The front panel of a mobile robot needs one fixing point at its lower middle. Please design the piece that provides it, 1,000 a year.

It stands on a flat steel bridge. Datum is the bridge's top face, midway between two M4 threads at y = ±9; x points forward. The bridge ends at x = 8. The panel's inner face curves back to both sides with a radius of 274 mm; its middle is at x = 45, and the panel's 4.5 mm screw hole is on the centreline, 10 mm below the datum. The panel screw is driven from outside, with no access behind for a nut.

A scanner hangs 12 mm above the datum, and a bumper's top edge lies 21.5 mm below it. Allow for a 100 N push of the palm on the panel at that screw. Indoor, dusty.

The panel's hole lies ahead of the bridge and below its top, so the tab reaches forward and turns down. I laser-cut it from 4 mm S235 and make one bend.

The foot widens to 32 mm for the two 4.5 mm screw holes; the rest is a 16 mm strip. The leg's face stands at x = 44.9. Over the strip's half width the panel curves back 0.12 mm, so it just touches the leg's two edges, and the 0.1 mm left open at the screw is drawn up by it. The leg ends 18 mm below the datum, clear of the bumper.

The panel screw runs in an M4 thread tapped straight through the leg, which needs no nut behind. A 100 N push acts 12 mm below the middle of the foot's sheet: 1.2 N m on a 16 x 4 mm section, or 28 MPa. The part is tumbled and zinc plated.

The model, in CadQuery:

```python
"""Nose tab."""

import cadquery as cq

CLEAR = {3: 3.4, 4: 4.5, 5: 5.5, 6: 6.6, 8: 9}  # ISO 273 medium
WALL = 3
PANEL_R = 277
PANEL_SCREW_Z = 66
HEAVY_T = 6
BRACKET_T = 4
CASTER_X = 205
CASTER_Z = 70
NOSE_HOLES = (48, 18)
BRIDGE_TOP = CASTER_Z + HEAVY_T
NOSE_X = (CASTER_X - NOSE_HOLES[0] / 2, -CASTER_X - NOSE_HOLES[0] / 2)  # the tab stands at -NOSE_X[1], ahead of the robot's middle
PANEL_BRACKET_W = 16

PANEL_SEAT = PANEL_R - WALL - 0.1  # where the tab meets the hollow side of the panel, from the robot's middle
TAB_REACH = PANEL_SEAT + NOSE_X[1]
TAB_END = PANEL_SCREW_Z - 8 - BRIDGE_TOP
BEND_R = BRACKET_T  # inside radius

foot = (
    cq.Workplane("XY")
    .box(16, NOSE_HOLES[1] + 14, BRACKET_T, centered=(True, True, False))
    .edges("|Z")
    .fillet(3)
)

tab = (
    cq.Workplane("XZ")
    .moveTo(-8, 0)
    .lineTo(TAB_REACH - BRACKET_T - BEND_R, 0)
    .tangentArcPoint((TAB_REACH - BRACKET_T, -BEND_R), relative=False)
    .lineTo(TAB_REACH - BRACKET_T, TAB_END)
    .lineTo(TAB_REACH, TAB_END)
    .lineTo(TAB_REACH, -BEND_R)
    .tangentArcPoint((TAB_REACH - BRACKET_T - BEND_R, BRACKET_T), relative=False)
    .lineTo(-8, BRACKET_T)
    .close()
    .extrude(PANEL_BRACKET_W / 2, both=True)
    .union(foot)
    .copyWorkplane(cq.Workplane("XY", origin=(0, 0, BRACKET_T)))
    .rarray(1, NOSE_HOLES[1], 1, 2)
    .hole(CLEAR[4])
    .copyWorkplane(cq.Workplane("YZ", origin=(TAB_REACH, 0, 0)))
    .pushPoints([(0, PANEL_SCREW_Z - BRIDGE_TOP)])
    .hole(4)
)

result = tab
```
